We need a piece that shuts a 6 kg battery into a delivery robot and also carries the power board behind it. Take the bottom middle of the battery's rear face as datum, level with the floor plate's top.

The battery is 150 wide and 92 high. Its leads leave the rear face 83 to 87 mm up. Allow 60 N from the battery backward, at half its height. The floor plate has M5 threads at x ±50, 42 mm behind the datum. The board is 146 × 74 mm with M3 holes on 136 × 64, and needs 5 mm behind it for its solder side.

Everything goes in and out through a hatch 156 wide and 97 high. The rear wall is 56 mm behind the datum. A technician removes this piece at each battery change. Indoor, dry. 1,000 a year.

One folded angle does both jobs: its web blocks the battery and its foot reaches back to the threads. It is laser-cut from 1.9 mm DC01, folded once and zinc-plated.

The web is 150 mm wide, so it passes the hatch with 3 mm each side. It stops 81 mm up, just under the leads. With 60 N at 46 mm, the web's root sees 60 × 46 / 90 = 31 MPa, which soft steel carries easily.

The foot is 50 mm long. Its two 5.5 mm holes lie well behind the board, where a driver comes down on them from inside the hatch.

Four 4.2 mm holes take M3 clinch standoffs, 8 mm long, which hold the board 6 mm off the web. They are centred 42 mm up, which keeps the board's lower edge 5 mm above the floor plate and its upper edge below the web's top. Board and stop come out as one unit once the board is unplugged and two screws are out.

CAD program (FreeCAD, mm):

```python
"""Battery stop. It shuts the battery in, and carries the power board."""

import math

import FreeCAD as App
import Part
from FreeCAD import Vector

SIDES = (1, -1)  # left, right
SHEET_14 = 1.9
PLATE_5 = 4.76
BEND_SOFT = 1
CLEAR = {3: 3.4, 4: 4.5, 5: 5.5, 6: 6.6, 8: 9, 10: 10.5}  # ISO 273 clearance holes
CLINCH_D = 4.2
CHASSIS_Z = 61
CHASSIS_TOP = CHASSIS_Z + PLATE_5
BACKSTOP_W, BACKSTOP_H, BACKSTOP_FOOT, BACKSTOP_SCREW = 150, 81, 50, (50, 42)
POWER_Z = 108
POWER_HOLES = (136, 64)


def bent_section(t, x, height, foot, bend=BEND_SOFT):
    """The edge of an L of sheet, on the plane at x; bend is the inside radius in thicknesses."""
    inside = bend * t
    outside = inside + t
    c = outside  # middle of the bend, in y and z

    def point(y, z):
        return Vector(x, y, z)

    def bend_arc(radius):
        d = radius * math.sqrt(0.5)
        return Part.Arc(point(c - radius, c), point(c - d, c - d), point(c, c - radius)).toShape()

    return Part.Face(Part.Wire([
        Part.makeLine(point(0, height), point(0, c)),
        bend_arc(outside),
        Part.makeLine(point(c, 0), point(foot, 0)),
        Part.makeLine(point(foot, 0), point(foot, t)),
        Part.makeLine(point(foot, t), point(c, t)),
        bend_arc(inside),
        Part.makeLine(point(t, c), point(t, height)),
        Part.makeLine(point(t, height), point(0, height)),
    ]))


def grid(pitch, x=0, y=0):
    return [(x + sx * pitch[0] / 2, y + sy * pitch[1] / 2) for sy in (-1, 1) for sx in SIDES]


BACKSTOP_HOLES = [(s * BACKSTOP_SCREW[0], BACKSTOP_SCREW[1]) for s in SIDES]


def angle_bracket(width, height, foot_holes, corner, foot, hole=CLEAR[5]):
    """An L of 14 gauge: the front of its web lies on y = 0, its foot points back."""
    t = SHEET_14
    bracket = bent_section(t, -width / 2, height, foot).extrude(Vector(width, 0, 0))
    top_corners = [e for e in bracket.Edges
                   if abs(e.CenterOfMass.z - height) < 0.01 and e.BoundBox.YLength > t / 2]
    bracket = bracket.makeFillet(corner, top_corners)
    foot_corners = [e for e in bracket.Edges
                    if abs(e.CenterOfMass.y - foot) < 0.01 and e.BoundBox.ZLength > t / 2]
    bracket = bracket.makeFillet(3, foot_corners)
    return bracket.cut([Part.makeCylinder(hole / 2, 3 * t, Vector(x, y, -t)) for x, y in foot_holes])


def board_holes(pitch, z):
    """On a bracket's web, for the clinch standoffs of a board whose middle stands z above the ground under the robot; the floor plate's top is at CHASSIS_TOP."""
    return grid(pitch, y=z - CHASSIS_TOP)


bracket = angle_bracket(BACKSTOP_W, BACKSTOP_H, BACKSTOP_HOLES, 4, BACKSTOP_FOOT)
bracket = bracket.cut([
    Part.makeCylinder(CLINCH_D / 2, 3 * SHEET_14, Vector(x, -SHEET_14, z), Vector(0, 1, 0))
    for x, z in board_holes(POWER_HOLES, POWER_Z)
])

result = bracket
Part.show(result)
```
